The rear chassis of a folding toy car is a box in two halves; this is the right one. Datum: rear axle at the car's mid-plane; x outward to the right, y back, z up, in mm.

- Meets the left half at x = 0. The left half's four screw posts end at x = -22, at (y, z) = (-56, -1.5), (-39, -15.2), (17, -14), (17.9, 25.2).
- Axle bush: 7.6 diameter, 6 long, collar face at x = 68.7. Tyre from x = 71.5.
- Thigh pivots at (-56, 7) through 70 degrees; its eye, bore 7.2 to 7.4, spans x = 35.4 to 43.4.
- Gearbox inside: x to 33, y -48.5 to 10, z ±10.6; up to x = 29 it bulges to y = 17 and z = ±17.
- Rear wing: lug face at x = 41.2, screw at (29, 64).
- Exhaust cowl: screw at x = 22.5, z = 19, seat at y = 33.
- Charging socket: slides into the left half from the joint, with the power switch beyond it, and this half shuts both in. Its side lies at x = -0.15, y -57.2 to -50.8, z -19.2 to -7.7. Two solder tags, 1.6 wide, stand out of that side to x = 2.85, at y = -54, z = -8.4 and -13.4; they and their leads need room in this half.
- Leads: a 3.8 mm harness to the thigh leaves through the top near (x, y) = (27.5, -52.5); the exhaust's lamp leads pass the back wall at x = 0, z = 18.
- Wheel load 15 N. Dry indoor use, knocks.
- 50,000 a year.

The half has to carry an axle, a pivot and a wing post in one piece, so I mould it in ABS, which takes knocks and tapping screws. Walls are 1.6 mm and the cavity leaves outward.

The box is 41 mm deep but steps in to 35 ahead of y = -25, because the thigh's eye starts at 35.4. There a 7.1 mm trunnion stands out to 43.6, which leaves 0.2 mm between the eye and a flanged screw.

A tapering tube carries the bush out to x = 68.5, close to the wheel, so the axle overhangs little. Its bore is 7.8 at the mouth.

The left half's posts end 22 mm beyond the joint, so four long screw tubes reach across to them. Ribs frame the gearbox with 0.3 to 0.4 mm of room. The wing's strut is part of the outer wall. Side cores form the exhaust's boss and the knob on the axle tube.

CAD program (CadQuery, mm):

```python
"""Chassis right. Drawn in the car's place: the rear axle lies at y = 166, z = 45, and x runs to the left, so this half (side = -1) lies at negative x."""

import math
import cadquery as cq

WALL = 1.6
RIB = 1.2
DRAFT = 1.0
PIN_DRAFT = 0.6  # bosses, ribs and bores
SHUT_OFF = 3  # the sides of notches, along which the mould's halves shut on each other
PLAY = 0.2  # on the diameter of a moulded running fit
PILOT_D, CLEAR_D, POST_D, WELL_D = 2.1, 2.9, 5.2, 5.6
SEAT = 1.8  # plastic under a screw's head
REAR_AXLE = (166, 45)
TAIL_PIN = (110, 52)
SIDE = cq.Plane.named("YZ")  # outlines in (y, z), heights along x
FRONT = cq.Plane.named("XZ")  # outlines in (x, z), heights along -y
TOP = cq.Plane.named("XY")


def lean(height, draft=DRAFT):
    return abs(height) * math.tan(math.radians(draft))


def stack(outline, levels):
    """A solid on one anticlockwise outline of corners (y, z) or (y, z, radius), through levels (x, inset): drafted walls, chamfers and steps, all planes and cones."""
    along = cq.Vector(1, 0, 0)
    corners = [cq.Vector(0, p[0], p[1]) for p in outline]
    normals = [(b - a).normalized().cross(along) for a, b in zip(corners, corners[1:] + corners[:1])]
    rings, faces = [[] for _ in levels], []
    for k, corner in enumerate(corners):
        before, after = normals[k - 1], normals[k]
        miter = (before + after) * (1 / (1 + before.dot(after)))
        r = outline[k][2] if len(outline[k]) > 2 else 0
        centre = corner - miter * r
        is_round = r > 0 and all(r - inset > 0.05 for _, inset in levels)
        ways = (before, (before + after).normalized(), after) if is_round else (miter,)
        for ring, (x, inset) in zip(rings, levels):
            ring.append([centre + along * x + way * (r - inset) for way in ways])
        if is_round:
            turn = math.degrees(before.getAngle(after))
            profile = [centre + along * levels[0][0], *[ring[k][0] for ring in rings], centre + along * levels[-1][0]]
            wedge = cq.Solid.revolve(cq.Wire.makePolygon(profile, close=True), [], turn, centre, centre + along)
            faces += [face for face in wedge.Faces() if face.geomType() != "PLANE"]
    for a, b in zip(rings, rings[1:]):
        for k in range(len(a)):
            wall = [a[k - 1][-1], a[k][0], b[k][0], b[k - 1][-1]]
            faces.append(cq.Face.makeFromWires(cq.Wire.makePolygon(wall, close=True)))
    for ring in (rings[0], rings[-1]):
        edges = []
        for k, points in enumerate(ring):
            edges.append(cq.Edge.makeLine(ring[k - 1][-1], points[0]))
            if len(points) > 1:
                edges.append(cq.Edge.makeThreePointArc(*points))
        faces.append(cq.Face.makeFromWires(cq.Wire.assembleEdges(edges)))
    return cq.Workplane(obj=cq.Solid.makeSolid(cq.Shell.makeShell(faces)))


def prism(outline, start, end, inset=0, draft=DRAFT, edge=0):
    """A drafted extrusion along x: full size at start, leaning in toward end, where edge is its chamfer."""
    if not edge:
        return stack(outline, [(start, inset), (end, inset + lean(end - start, draft))])
    knee = end - math.copysign(edge, end - start)
    return stack(outline, [(start, inset), (knee, inset + lean(knee - start, draft)), (end, inset + lean(knee - start, draft) + edge)])


def tub(outline, rim, floor, inset=0, edge=0):
    """The outside of a shell from its rim to its floor, or with an inset the room in it, which runs past the rim."""
    way = math.copysign(1, floor - rim)
    return prism(outline, rim - way * bool(inset), floor - way * inset, inset - lean(bool(inset)), edge=max(edge - 0.6 * inset, 0))


def box(x0, x1, y0, y1, r=0):
    return [(x0, y0, r), (x1, y0, r), (x1, y1, r), (x0, y1, r)]


def spun(profile, centre=(0, 0), at=SIDE):
    """A profile of (r, height), turned about the height axis through centre."""
    plane = cq.Plane(at.toWorldCoords(centre), at.xDir, at.yDir * -1)
    return cq.Workplane(plane).polyline(profile).close().revolve(360, (0, 0, 0), (0, 1, 0))


def peg(centre, d, start, end, at=SIDE, draft=PIN_DRAFT, tip=0):
    """A drafted pin or bore: d across at start, leaning in toward end, where tip is its chamfer."""
    r = d / 2 - lean(end - start, draft)
    return spun([(0, start), (d / 2, start), *([(r, end - math.copysign(tip, end - start))] if tip else []), (r - tip, end), (0, end)], centre, at)


def bore(centre, d, start, end, at=SIDE, mouth=0.3, draft=0):
    """A seat with a lead-in at start."""
    way = math.copysign(1, end - start)
    return spun([(0, start - way * 0.01), (d / 2 + mouth, start - way * 0.01), (d / 2, start + way * mouth), (d / 2 - lean(end - start, draft), end), (0, end)], centre, at)


def post(spot, joint, root, at=SIDE):
    """A boss for a tapping screw, from its root in the wall up to the joint."""
    return peg(spot, POST_D, joint, root, at, -PIN_DRAFT)


def pilot(spot, joint, floor, at=SIDE):
    return bore(spot, PILOT_D, joint, floor, at, draft=0.55)


def well_hole(spot, joint, mouth, at=SIDE):
    way = math.copysign(1, mouth - joint)
    seat = joint + way * SEAT
    return spun([(0, joint - way), (CLEAR_D / 2, joint - way), (CLEAR_D / 2, seat), (WELL_D / 2, seat), (WELL_D / 2 + lean(mouth - seat, PIN_DRAFT), mouth), (0, mouth)], spot, at)


SWITCH_H = 8
TORSO_HALF = 35
TRUNNION = 7
TAIL_FLANGE_X = 43.6
CHASSIS_HALF, CHASSIS_STEP, CHASSIS_LOW, CHASSIS_BACK = 41, 141, 24, 190
CHASSIS_OUTLINE = [(103, CHASSIS_LOW, 4), (CHASSIS_BACK - 0.3, CHASSIS_LOW, 6), (CHASSIS_BACK - 0.3, 76, 3), (162, 76, 10), (146, 72.2), (134, 68.6), (117, 62), (103, 56.5, 6)]
CHASSIS_SCREWS, CHASSIS_JOINT = [(110, 43.5), (127, 29.8), (183, 31), (183.9, 70.2)], 22
CHASSIS_TIES = [(95, 43.5), (127, 15), (200, 15), (200, 85)]  # each boss runs into the wall this way
STRUT_OUTLINE = [(164, 72), (CHASSIS_BACK - 1, 54), (199, 68), (201, 90), (205, 104), (205, 123), (186, 119.1), (184, 104), (180, 88)]  # the rear wing seats on its top
STRUT_T, STRUT_SCREW = 3.4, (195, 109)
HOUSING_END, AXLE_BUSH_D, KNOB = 68.5, 7.6, (61, REAR_AXLE[0] + 2)
EXHAUST_SCREW, EXHAUST_JOINT = (-22.5, 64), 199  # (x, z)
SWITCH_AT = (112, CHASSIS_LOW + WALL + SWITCH_H + 0.4)  # (y, z)
DRIVE_FRONT = 117.5
DRIVE_BACK = 176
DRIVE_HIGH = 10.6


def chassis_body(side, inset):
    body = tub(CHASSIS_OUTLINE, 0, side * CHASSIS_HALF, inset, 1.5)
    body = body.cut(prism(box(90, CHASSIS_STEP + inset, 10, 90), side * (TORSO_HALF - inset), side * 50, draft=-15))
    shaft = [(0, 30), (19.5 - inset, 30), (19 - inset, CHASSIS_HALF + 1.5 - 0.4 * inset), (14.5 - 0.4 * inset, 47 - inset), (9.5 - inset, 47 - inset), (8.6 - inset, 64 - inset), (0, 64 - inset)]
    housing = spun([(r, side * x) for r, x in shaft], REAR_AXLE)
    return body.union(housing.cut(prism(box(100, 200, 0, 100), 0, side * (CHASSIS_HALF - 3), draft=0)))


side = -1

ay, az = REAR_AXLE
half = (
    chassis_body(side, 0)
    .union(prism(STRUT_OUTLINE, side * (CHASSIS_HALF - STRUT_T), side * CHASSIS_HALF, edge=0.8))
    .union(peg(REAR_AXLE, AXLE_BUSH_D + 4, side * 63, side * HOUSING_END))
    .union(peg((side * KNOB[0], KNOB[1]), 5, az + 5, az + 14, TOP, draft=3, tip=0.6))
)

# radius arm
arm = (
    cq.Workplane("XZ", origin=(0, ay, az + 6.5))
    .polyline([(side * 38, -1.5), (side * 38, 1.5), (side * KNOB[0], 1.2), (side * KNOB[0], -1.2)])
    .close()
    .extrude(ay - 143)
)
arm_plan = (
    cq.Workplane("XY", origin=(0, 0, az))
    .polyline([(side * 38, 143), (side * 38, ay), (side * KNOB[0], ay), (side * KNOB[0], ay - 6)])
    .close()
    .extrude(13)
)
half = half.union(arm.intersect(arm_plan))

pad = prism([(160, 50), (CHASSIS_BACK - 0.3, 50), CHASSIS_OUTLINE[2], (160, 76)], 0, side * (CHASSIS_HALF - STRUT_T), draft=-0.55)
half = half.union(pad.intersect(prism(box(165.4, 200, 52.1, 90), 0, side * CHASSIS_HALF, draft=SHUT_OFF)))  # the wall under the strut leans the other way
half = half.cut(chassis_body(side, WALL))
inside = chassis_body(side, WALL / 2)

# locates the gearbox
frame = box(DRIVE_FRONT - 0.4, DRIVE_BACK + 0.4, az - DRIVE_HIGH - 0.3, az + DRIVE_HIGH + 0.3)
half = half.union(
    prism(frame, side * 29.5, side * 47, -RIB, -PIN_DRAFT)
    .cut(prism(frame, side * 29, side * 48, draft=PIN_DRAFT))
    .intersect(inside)
)

# two ribs shut the switch and charging socket in
y, z = SWITCH_AT
for near, far in ((-2.9, -1.8), (1.8, 2.9)):
    half = half.union(prism(box(y + near, y + far, CHASSIS_LOW + 1, z - 4), 0, -34, draft=-0.55))

half = (
    half.union(peg(TAIL_PIN, TRUNNION + 0.1, side * (TORSO_HALF - 0.5), side * TAIL_FLANGE_X, tip=0.3))
    .union(peg(TAIL_PIN, 16, side * (TORSO_HALF - 2.9), side * (TORSO_HALF - 1), draft=-DRAFT).intersect(inside))
    .cut(pilot(TAIL_PIN, side * TAIL_FLANGE_X, side * 33.5))
    .cut(bore(REAR_AXLE, AXLE_BUSH_D + PLAY, side * HOUSING_END, side * 60, draft=PIN_DRAFT))
    .union(post(STRUT_SCREW, side * (CHASSIS_HALF - 7.5), side * (CHASSIS_HALF - 1)))
    .union(post(EXHAUST_SCREW, -EXHAUST_JOINT, 1 - CHASSIS_BACK, FRONT))
    .cut(pilot(STRUT_SCREW, side * CHASSIS_HALF, side * 32))
    .cut(pilot(EXHAUST_SCREW, -EXHAUST_JOINT, -CHASSIS_BACK, FRONT))
    .cut(prism(box(CHASSIS_BACK - 3, CHASSIS_BACK + 1, 61, 65), -side, side * 2))  # way to the exhaust's lamps
    .cut(prism(box(99, 121, 52.8, 66), -side, side * 32, draft=SHUT_OFF))  # way for harness and supply
)

other_room = chassis_body(1, WALL + 0.15)
r = WELL_D / 2 + 1.3
for spot, toward in zip(CHASSIS_SCREWS, CHASSIS_TIES):
    tie = box(*[v for a, b in zip(spot, toward) for v in (min(a - r, b), max(a + r, b))], r - 0.1)
    half = (
        half.union(peg(spot, WELL_D + 2, CHASSIS_JOINT, -1, draft=-0.55).intersect(other_room))
        .union(prism(tie, 0, -45, draft=-0.55).intersect(inside))
        .cut(well_hole(spot, CHASSIS_JOINT, -45))
    )

result = half
```
